Wanted: the fixed axle of a belt idler, 10 a year. It spans two plates that stand 40 mm apart. Each plate has a 4.3 mm wide slot, along which the axle is shifted to tension the belt and then locked.

From each plate inward come a tensioning cam, 4.5 mm thick with an 8.05 mm bore, and a ball bearing of 8 x 19 x 6 mm. The bearings sit flush in the ends of a roller 31 mm wide, whose bore between them is 16 mm. The cams have to turn while the belt is being set and must not move afterwards.

The belt bends 58° round the roller. It pulls with 960 N in each run at rest and up to 1.92 kN when the drive reverses at full torque, so the axle sees 2 x 1.92 x sin 29° = 1.86 kN. Indoor use, no washing.

The axle should lock everything when two screws are tightened, so I make it shorter than the gap: 39.4 mm in 40. An M4 screw through each slot then draws plate, cam and bearing inner ring against a shoulder. Loosen the screws and the cams turn again.

The shoulder is a collar, 10 mm across and 19 mm long, which sets the bearings' spacing. The ends are 8.008 mm, a light press in the bearings. Each M4 thread is 12 mm deep, on a 3.3 mm hole right through.

Each end carries 930 N at the bearing's middle, 7.5 mm from the plate: 7.0 Nm. An 8 mm section with an M4 thread in it has a modulus of 47 mm³, so the stress is 148 MPa. Type 303 stainless bears that, turns freely from bar and needs no finish.

The part in build123d (millimetres):

```python
"""Idler axle."""

from build123d import *

PITCH = {2: 0.4, 2.5: 0.45, 3: 0.5, 4: 0.7, 5: 0.8, 6: 1, 8: 1.25}
SEAT = 0.008                                        # a ball bearing's interference in its seat
LEAD = 0.3                                          # lead-in chamfer
THIGH_GAP, KNEE_GAP = 40, 31
IDLER_W = KNEE_GAP
AXLE_D = 8
AXLE_SHOULDER = 10
AXLE_L = THIGH_GAP - 0.6
SPACER_THREAD = 12
HIGH = (Align.CENTER, Align.CENTER, Align.MAX)


def chamfered(profile):
    """Corner points (r, z) of a turned profile; a third number breaks that corner."""
    points = []
    for k, corner in enumerate(profile):
        here = Vector(corner[:2])
        sides = [Vector(profile[(k + step) % len(profile)][:2]) for step in (-1, 1)]
        points += [here + (side - here).normalized() * corner[2] for side in sides] if len(corner) > 2 else [here]
    return [(p.X, p.Y) for p in points]


def half_section(profile):
    with BuildSketch(Plane.XZ) as section:
        Polygon(*chamfered(profile), align=None)
    return section.sketch


def drill(face, points, d, depth, mouth=0):
    """Holes into a face (a plane whose z points out of the piece, or the height of a top face), with a 90 degree mouth."""
    with Locations(face if isinstance(face, Plane) else Plane.XY.offset(face)), Locations(*points):
        Cylinder(d / 2, depth, align=HIGH, mode=Mode.SUBTRACT)
        if mouth:
            Cone(d / 2, mouth / 2, (mouth - d) / 2, align=HIGH, mode=Mode.SUBTRACT)


def underside(z=0):
    """The face that looks down at height z, with the same y as the piece and x turned round."""
    return Plane((0, 0, z), x_dir=(-1, 0, 0), z_dir=(0, 0, -1))


def collared_profile(outside, bore, length, collar, width):
    start = (length - width) / 2
    return [(bore / 2, 0), (outside / 2, 0, LEAD), (outside / 2, start), (collar / 2, start), (collar / 2, start + width), (outside / 2, start + width), (outside / 2, length, LEAD), (bore / 2, length)]


AXLE_PROFILE = collared_profile(AXLE_D + SEAT, 4 - PITCH[4], AXLE_L, AXLE_SHOULDER, IDLER_W - 12)

with BuildPart() as axle:
    revolve(half_section(AXLE_PROFILE), Axis.Z)
    for end in (AXLE_L, underside()):
        drill(end, [(0, 0)], 4, SPACER_THREAD)

result = axle.part
```
